Inside each skateboard wheel two bearings sit back to back on a 7.94 mm axle. Their outer rings stop against a land in the wheel, 9.8 mm wide with a 16 mm bore. Their inner rings have an 8 mm bore and are 12.5 mm across. When the axle nut is tightened, its clamp must pass from one inner ring to the other without squeezing the balls, and the wheel may have at most 0.5 mm of end play. Design the part that goes between the inner rings. It stands still with the axle while the wheel turns round it, must drop in freely during assembly, and should add as little mass as possible. Two go into each truck, so 200,000 a year.

The length does the work. At 10 mm it is 0.2 mm longer than the wheel's land, so the inner rings meet the spacer before the outer rings are pinched, and the wheel keeps 0.2 mm of end play. The ends must be square and the length held within 0.1 mm, or that gap is lost.

Drawn 6061-T6 tube needs only parting and facing, and weighs about a third of steel.

The outside is 11.11 mm. That stays within the 12.5 mm inner ring, so it cannot touch the bearing's seal, and it clears the turning land by 2.4 mm a side. The 8.2 mm bore leaves 0.13 mm a side on the axle, so the spacer slips on easily.

The part in CadQuery (millimetres):

```python
"""Spacer."""

import cadquery as cq

INCH = 25.4
SPACER_D, SPACER_BORE, SPACER_L = 7 / 16 * INCH, 8.2, 10
outside = SPACER_D
bore = SPACER_BORE
length = SPACER_L

result = (
    cq.Workplane("XY")
    .circle(outside / 2)
    .circle(bore / 2)
    .extrude(length / 2, both=True)
)
```
